A hook on the side wall of a charger cabinet carries the coiled charging cable. The wall is only 1.5 mm steel and needs support from inside. A 1.5 mm steel divider meets it at right angles. Datum: the inner corner behind the divider, with heights from the cabinet's underside.

- Two M6 bolts come through the wall from outside, 20.5 mm behind the divider, at heights of 213 and 231 mm.
- The hook's foot bears on the wall from 201 to 240 mm.
- The cable weighs 130 N and hangs 68 mm outside the wall.
- The bolts are tightened from outside, with no access to this side.
- Free room: 80 mm inward from the wall, 120 mm behind the divider, heights from 62 to 350 mm. More than 44 mm from the wall, nuts and screws stand up to 5.5 mm out of the divider's back.
- The rear bay is ventilated with outside air, -25 to 50 °C at the inlet.
- Make 2,000 a year.

The cable tips the hook about the lower end of its foot with 130 x 0.068 = 8.8 N m. If the upper bolt, 30 mm higher, held alone, it would be pulled with 295 N. Thin sheet would dish under that.

I put an angle into the corner, with one leg on the wall and one on the divider. The divider then takes the pull in its own plane, where a sheet is stiff. Both legs are 40 mm wide and the angle is 90 mm long, to spread the load well beyond the foot.

It is laser-cut and bent from 3 mm mild steel and welded in before coating. The bolt's pull spreads at about 45° on its way to the bend, from the nut's 11 mm to 11 + 2 x 17.5 = 46 mm, which has a section modulus of 46 x 3² / 6 = 69 mm³. Even without help from the wall, its leg sees 295 x 17.5 / 69 = 75 MPa, and the steel yields at 235 MPa. At 1.5 mm that would be four times as much, about 300 MPa, and the leg would stay bent.

Two press-in M6 nuts sit in 8.7 mm holes, so the hook can be bolted on from outside with one spanner.

CAD program (CadQuery, mm):

```python
"""Hook backing. Leads the hook's load into wall and partition; the origin is the corner between them"""

import cadquery as cq

T = 1.5  # cabinet sheet; every sheet is bent at an inner radius of its thickness
CLINCH = {3: (4.2, 6.3, 1.5), 4: (5.4, 7.9, 2), 5: (6.4, 8.7, 2), 6: (8.7, 11, 4), 8: (10.5, 12.7, 5.5)}  # shank, body, height
PARTITION_Y = 132
HOOK_Y = 154
HOOK_BOLTS = [(HOOK_Y, 213), (HOOK_Y, 231)]
BACKING_T, BACKING_LEG, BACKING_Z = 3, 40, (180, 270)  # angle behind the hook

middle = sum(BACKING_Z) / 2

backing = (
    cq.Workplane("XY", origin=(0, 0, BACKING_Z[0]))
    .polyline([
        (-BACKING_LEG, 0),
        (0, 0),
        (0, BACKING_LEG),
        (-BACKING_T, BACKING_LEG),
        (-BACKING_T, BACKING_T),
        (-BACKING_LEG, BACKING_T),
    ])
    .close()
    .extrude(BACKING_Z[1] - BACKING_Z[0])
    .edges(cq.selectors.NearestToPointSelector((0, 0, middle)))
    .fillet(2 * BACKING_T)
    .edges(cq.selectors.NearestToPointSelector((-BACKING_T, BACKING_T, middle)))
    .fillet(BACKING_T)
)

holes = (
    cq.Workplane("YZ")
    .pushPoints([(y - PARTITION_Y - T, z) for y, z in HOOK_BOLTS])
    .circle(CLINCH[6][0] / 2)
    .extrude(-BACKING_T)
)

result = backing.cut(holes)
```
